- Front and back skin of the hollow header that joins two display posts above a truck's monitor.
- Datum: the middle between the posts, level with their tops.
- The posts are steel tubes with 4 mm walls, 60 mm deep and 30 mm wide. Their outer faces are 656 mm apart.
- The monitor's upper edge is 1 mm below the datum.
- A bent steel strip, 2 mm thick, will be made to follow this part's top and sides and join front to back.
- The header should have a low arched top. It carries only itself and knocks, and is painted.
- Two a truck, 240 a year.

This outline leads and the strip follows it, so I keep to curves that a strip can be bent and rolled to. The sides rise straight for 32 mm from the posts, flush with their outer faces. They turn in at 12 mm radius, and the top runs over the middle in one shallow arc of 1650 mm radius. The highest point is about 74 mm above the posts.

The lower edge is straight and lies level with the posts' tops, so it clears the monitor by 1 mm and stands on the tubes' walls for welding.

Sheet of 2 mm S235 is enough, because the strip along the edge makes the header a box. It also matches the strip, so both heat alike when TIG welded. The laser cuts the whole outline, with no bends or holes, and the same flat piece serves front and back.

The model, in build123d:

```python
"""Header face. z is 0 on the floor, so the posts' tops, the brief's datum, are at z = 1550."""

from build123d import *

X, Y, Z = (1, 0, 0), (0, 1, 0), (0, 0, 1)
POST_W = 30
POST_Y = 298
POST_Z = (900, 1550)
HEADER_T, HEADER_EAVE, HEADER_RIDGE, HEADER_R = 2, 1592, 1648, 1650


def outline(*corners):
    """A sketch through corners (u, v) or (u, v, radius)."""
    with BuildSketch() as s:
        Polygon(*[c[:2] for c in corners], align=None)
        for c in corners:
            if len(c) > 2 and c[2]:
                fillet(s.vertices().sort_by_distance((c[0], c[1], 0))[0], c[2])
    return s.sketch


def both(*corners):
    """The corners, followed by their mirror images across u = 0."""
    return [*corners, *[(-c[0], *c[1:]) for c in corners[::-1] if c[0]]]


def pad(axis, sketch, start, end, mode=Mode.ADD):
    """Extrudes along X, Y or Z; the sketch's u and v are (y, z), (x, z) or (x, y)."""
    start, end = sorted((start, end))
    plane = {X: Plane.YZ.offset(start), Y: Plane.XZ.offset(-start), Z: Plane.XY.offset(start)}[axis]
    extrude(plane * sketch, end - start, dir=axis, mode=mode)


def header_arch(inside):
    side = POST_Y + POST_W - inside
    return both((side, POST_Z[1]), (side, HEADER_EAVE - inside, 12 - inside), (0, HEADER_RIDGE - inside, HEADER_R))


with BuildPart() as p:
    pad(X, outline(*header_arch(0)), 0, HEADER_T)

result = p.part
```
